This is the left half of a toy's drive housing; the right half meets it at y = 0 and is cemented on. x runs from the front of the toy's body, a 7.8 mm square bar on edge (the spine), which ends at x = 28.8; z runs from its axis. Studs, 4.8 × 1.7 mm, stand on the bar's upper left face at x = 13.6 and 23.2. A brick on the stud before them reaches back to x = 7.9, and the stud on its rear face, centred on y = −6.7 and z = 6.7, to x = 9.6. Inside go a 4 × 6 mm motor (front x = 13.8, z = 7.8) with a 1.9 mm radius weight ahead of it (x = 9.5 to 12.5), a switch 8.5 × 3.7 × 3.5 mm (centre x = 26.8, y = −2.5, base z = 6.6), and a cell 11.6 × 5.4 mm (x = 30.8 to 36.2, axis z = 4). Two 0.25 mm leaf contacts, 2.2 mm wide, lie at y = −7.7, with 1.2 mm holes at (x, z) = (24.4, 3.5) and (28, 6.5). A 1 mm lid hooks in behind the cell, on the left. The weight must be visible, and 90 N must not pull the housing off. Yearly: 50,000.

To show the weight and take solvent cement, the half is moulded in clear ABS, with walls of 1.1 mm. Everything opens toward y = 0, so it draws straight and the parts go in from one side.

A claw reaches under each stud and is open toward the ridge. The half therefore slides on sideways and, once cemented to its partner, can't lift off. Lips 0.6 mm long along the hood and drum enter the other half and give the cement a lap.

The motor's seat is 4.05 mm across, with a 0.9 mm lip before the can to glue it against. The weight has 0.4 mm of room. A rib and a ledge locate the switch, and its knob's slot flares by 30° for a fingernail.

The contacts' bay ends in a lip for the lid's tongue. Each contact sits on a 1.1 mm peg, which is staked to a 2 mm head. A barrier 0.7 mm thick keeps them apart. Ribs stop the cell 0.15 mm beyond its seat, which protects the pole's contact.

The model, in CadQuery:

```python
"""Drive case. The left half. With peg_length it is the moulding before its pegs are staked."""

import math
import cadquery as cq

WIDTH = 7.8
BRICK_H = 9.6
STUD_D = 4.8
SIDE_STUD_Z = 5.6
CLUTCH = 0.05  # a socket is this much tighter than its stud, which asks for moulds that hold 0.01
SOCKET = STUD_D - CLUTCH
SOCKET_DEPTH = 1.8
LEAD_IN = 0.3  # length of the lead-in at the cell's mouth, and room on each side of the switch's knob
DRAFT = 1
SPINE_BRICKS = 3
ROLL = 45  # the spine stands on one edge
TAIL_X = SPINE_BRICKS * BRICK_H
CLAW_XS = [(k + 1) * BRICK_H - SIDE_STUD_Z for k in range(1, SPINE_BRICKS)]  # the free studs
MOTOR_D = 4
MOTOR_L = 6
BUSH = (1.8, 0.3)  # nose of the front bush: across, high
WEIGHT_R = 1.9
MOTOR_X = 13.8  # the can's front face
MOTOR_Z = 7.8
MOTOR_END_PLAY = 0.2  # between the can and the cover's stop
CELL_D = 11.6
CELL_H = 5.4
CELL_X = 30.8  # the minus pole, which faces forward
CELL_Z = 4
CELL_PLAY = 0.2  # all round; the plus contact pushes the cell to the right by as much
SWITCH_L = 8.5
SWITCH_W = 3.7
SWITCH_KNOB = (2, 1.5, 2)
SWITCH_X = 26.8
SWITCH_Y = -2.5  # its pins hang beside the ridge
SWITCH_Z = 6.6
WALL = 1.1
PLAY = 0.1
CEMENT = 0.05  # gap across the motor's seat; the gap in the lap is half of it
LAP = 0.6  # of the case's lip in the cover
NOSE_X = 8
WEIGHT_PLAY = 0.4
HOOD_R = WEIGHT_R + WEIGHT_PLAY + WALL
SKIRT_Z = 2.8  # the hood's sides end on the spine with a land
SEAT_Z = 5.8  # what lies above passes over the studs
SEAT_GAP = 2.6  # between the seat's lower lips
LIP_T = 0.9  # before the can's front face
CLAW_D = 6.8
CLAW_H = SOCKET_DEPTH + 1
CHAMBER_R = CELL_D / 2 + CELL_PLAY
DRUM_R = CHAMBER_R + WALL
CELL_STOP = 0.15  # before the pole, so that a thumb can't overbend the minus contact
LID_X = CELL_X + CELL_H
SEAT_L = MOTOR_L + MOTOR_END_PLAY
BAY_X = MOTOR_X + SEAT_L  # the bay on the left holds switch, contacts and leads
BAY_DEPTH = 7.7
BAY_Z = (2.3, 7.8, 10.2)  # its floor, the top of the contacts' band, its ceiling
POCKET_X = SWITCH_X - SWITCH_W / 2 - PLAY  # the switch lies between a rib and the drum
POCKET_L = SWITCH_L + 2 * PLAY  # the halves seat on each other, not on the switch
RIB_X = POCKET_X - 1.2
LEDGE = 0.7  # under the switch
KNOB_FLARE = 30  # degrees: the knob's slot opens for a fingernail
BARRIER = (0.7, 0.6)  # between the two contacts: thick, high
PEG_D = 1.1  # staked over each contact
PEG_HEAD_D = 2
PEG_HEAD_H = 0.5
LID_T = 1
LID_EDGE = CHAMBER_R + PLAY  # from its middle to the tongue's root
LEAF_T = 0.25
LEAF_W = 2.2
PLUS_PEG = (24.4, BAY_Z[0] + PLAY + LEAF_W / 2)  # x, z
MINUS_PEG = (28, BAY_Z[1] - 2 * PLAY - LEAF_W / 2)
MINUS_TAG = 2.3


def across(x):
    """The plane of a section of the drive, in y and z."""
    return cq.Workplane("YZ", origin=(x, 0, 0))


def beside(y=0):
    """The plane of a side view of the drive, in x and z. It faces left."""
    return cq.Workplane("XZ", origin=(0, y, 0))


def span(plane, u0, u1, v0, v1):
    """A rectangle between the given sides."""
    return plane.moveTo((u0 + u1) / 2, (v0 + v1) / 2).rect(u1 - u0, v1 - v0)


def arch(plane, radius, legs):
    """A half round above the origin, on straight legs."""
    return (
        plane.moveTo(-radius, -legs)
        .lineTo(-radius, 0)
        .threePointArc((0, radius), (radius, 0))
        .lineTo(radius, -legs)
        .close()
    )


def claw(x, diameter, height):
    """Round below the stud and straight toward the ridge, so that it closes on it from the side."""
    out_y, out_z = -math.sin(math.radians(ROLL)), math.cos(math.radians(ROLL))
    foot = cq.Plane(
        origin=(x, out_y * WIDTH / 2, out_z * WIDTH / 2),
        xDir=(-1, 0, 0),
        normal=(0, out_y, out_z),
    )
    return arch(cq.Workplane(foot), diameter / 2, STUD_D / 2 + PLAY).extrude(height)


def drum(radius, front):
    """A cylinder round the cell, whose front face has draft to both sides."""
    lean = DRUM_R * math.tan(math.radians(DRAFT))
    cylinder = across(front).center(0, CELL_Z).circle(radius).extrude(LID_X - front)
    wedge = (
        cq.Workplane("XY", origin=(0, 0, CELL_Z))
        .polyline([
            (front, 0),
            (front + lean, DRUM_R),
            (front - WALL, DRUM_R),
            (front - WALL, -DRUM_R),
            (front + lean, -DRUM_R),
        ])
        .close()
        .extrude(2 * DRUM_R, both=True)
    )
    return cylinder.cut(wedge)


def drive_outside():
    """Bay, hood over the motor, claws, and drum round the cell."""
    floor, band, ceiling = BAY_Z

    def bay(front, rear, top, depth):
        return (
            span(beside(), front, rear + WALL, floor - WALL, top + WALL)
            .extrude(depth + WALL, taper=DRAFT / 2)
            .edges("not >Y")
            .fillet(WALL / 2)
        )

    outside = bay(RIB_X, TAIL_X, ceiling, SWITCH_L / 2 - SWITCH_Y)
    outside = outside.union(bay(BAY_X - WALL, LID_X + LID_T + PLAY, band, BAY_DEPTH))
    # only the lip for the lid's tongue stands behind the drum
    outside = outside.cut(span(across(LID_X), -LID_EDGE - PLAY, 0, 0, ceiling).extrude(CELL_H))
    hood = arch(across(NOSE_X).center(0, MOTOR_Z), HOOD_R, MOTOR_Z - SKIRT_Z)
    outside = outside.union(hood.extrude(TAIL_X + WALL - NOSE_X))
    for x in CLAW_XS:
        outside = outside.union(claw(x, CLAW_D, CLAW_H))
    return outside.union(drum(DRUM_R, TAIL_X))


def drive_room():
    """All that the case leaves free: for the spine with its studs, the motor, the switch, the contacts and the cell."""
    floor, band, ceiling = BAY_Z
    # under the hood
    room = arch(
        across(NOSE_X + WALL).center(0, MOTOR_Z), HOOD_R - WALL, MOTOR_Z - floor
    ).extrude(POCKET_X - WALL / 2 - NOSE_X - WALL)
    # the switch's pocket
    room = room.union(
        span(beside(), POCKET_X - WALL / 2, TAIL_X, SEAT_Z, ceiling)
        .extrude(POCKET_L / 2 - SWITCH_Y, taper=DRAFT / 2)
    )
    room = room.union(drum(CHAMBER_R, TAIL_X + WALL))
    mouth = cq.Solid.makeCone(
        CHAMBER_R,
        CHAMBER_R + LEAD_IN / 2,
        LEAD_IN,
        cq.Vector(LID_X - LEAD_IN, 0, CELL_Z),
        cq.Vector(1, 0, 0),
    )
    room = room.union(cq.Workplane(obj=mouth))
    # two ribs stop the cell
    for low, high in ((floor - WALL, floor + PLAY), (band - PLAY, band + WALL)):
        room = room.cut(
            span(beside(-BAY_DEPTH), TAIL_X + WALL / 2, CELL_X - CELL_STOP, low, high)
            .extrude(-BAY_DEPTH, taper=DRAFT / 2)
        )
    # band of the contacts, which ends under the lip
    room = room.union(
        span(beside(), BAY_X, LID_X + LID_T + PLAY, floor, band)
        .extrude(BAY_DEPTH, taper=DRAFT / 2)
    )
    # the motor's lip and seat
    room = room.cut(
        span(across(MOTOR_X - LIP_T), -HOOD_R, HOOD_R, SEAT_Z, MOTOR_Z + HOOD_R)
        .extrude(LIP_T + SEAT_L)
    )
    room = room.union(
        across(MOTOR_X).center(0, MOTOR_Z).circle((MOTOR_D + CEMENT) / 2).extrude(SEAT_L)
    )
    room = room.union(
        span(across(MOTOR_X), -SEAT_GAP / 2, SEAT_GAP / 2, SEAT_Z, MOTOR_Z).extrude(SEAT_L)
    )
    room = room.union(
        across(MOTOR_X).center(0, MOTOR_Z).circle(BUSH[0] / 2 + 2 * PLAY).extrude(-LIP_T)
    )
    # rib and ledge for the switch
    for end, top in ((POCKET_X, ceiling + WALL), (POCKET_X + LEDGE, SWITCH_Z)):
        room = room.cut(
            span(beside(-BAY_DEPTH), RIB_X, end, SEAT_Z, top)
            .extrude(-BAY_DEPTH, taper=DRAFT / 2)
        )
    room = room.cut(
        beside(-BAY_DEPTH)
        .center(MINUS_PEG[0], (PLUS_PEG[1] + MINUS_PEG[1]) / 2)
        .rect(2 * MINUS_TAG, BARRIER[0])
        .extrude(-BARRIER[1])
    )
    # slot for the knob, open to the parting
    slot_w, slot_l, slot_h = SWITCH_KNOB[1] + 2 * LEAD_IN, -2 * SWITCH_Y, WALL + 2 * PLAY
    flare = 2 * slot_h * math.tan(math.radians(KNOB_FLARE))
    room = room.union(
        cq.Workplane("XY", origin=(SWITCH_X, SWITCH_Y, ceiling - PLAY))
        .rect(slot_w, slot_l)
        .workplane(offset=slot_h)
        .rect(slot_w + flare, slot_l + flare)
        .loft(ruled=True)
    )
    # spine
    spine = across(0).rect(WIDTH, WIDTH).extrude(TAIL_X).rotate((0, 0, 0), (1, 0, 0), ROLL)
    room = room.union(spine)
    for x in CLAW_XS:
        room = room.union(claw(x, SOCKET, SOCKET_DEPTH))
    return room


peg_length = None

case = drive_outside().cut(drive_room())
case = case.cut(beside().rect(100, 100).extrude(-20))  # the parting

# lip along the inside of the hood and the drum, where they part
lip = WALL / 2 - CEMENT / 2
roof = MOTOR_Z + HOOD_R - WALL
for strip in (
    (NOSE_X + WALL, MOTOR_X - LIP_T, roof, roof + lip),
    (CELL_X, LID_X - WALL / 2, CELL_Z + CHAMBER_R, CELL_Z + CHAMBER_R + lip),
    (CELL_X, LID_X - WALL / 2, CELL_Z - CHAMBER_R - lip, CELL_Z - CHAMBER_R),
):
    case = case.union(span(beside(), *strip).extrude(-LAP, taper=DRAFT))

pegs = [PLUS_PEG, MINUS_PEG]
case = case.union(
    beside(-BAY_DEPTH).pushPoints(pegs).circle(PEG_D / 2).extrude(-(peg_length or LEAF_T))
)
if not peg_length:
    case = case.union(
        beside(-BAY_DEPTH + LEAF_T).pushPoints(pegs).circle(PEG_HEAD_D / 2).extrude(-PEG_HEAD_H)
    )

result = case
```
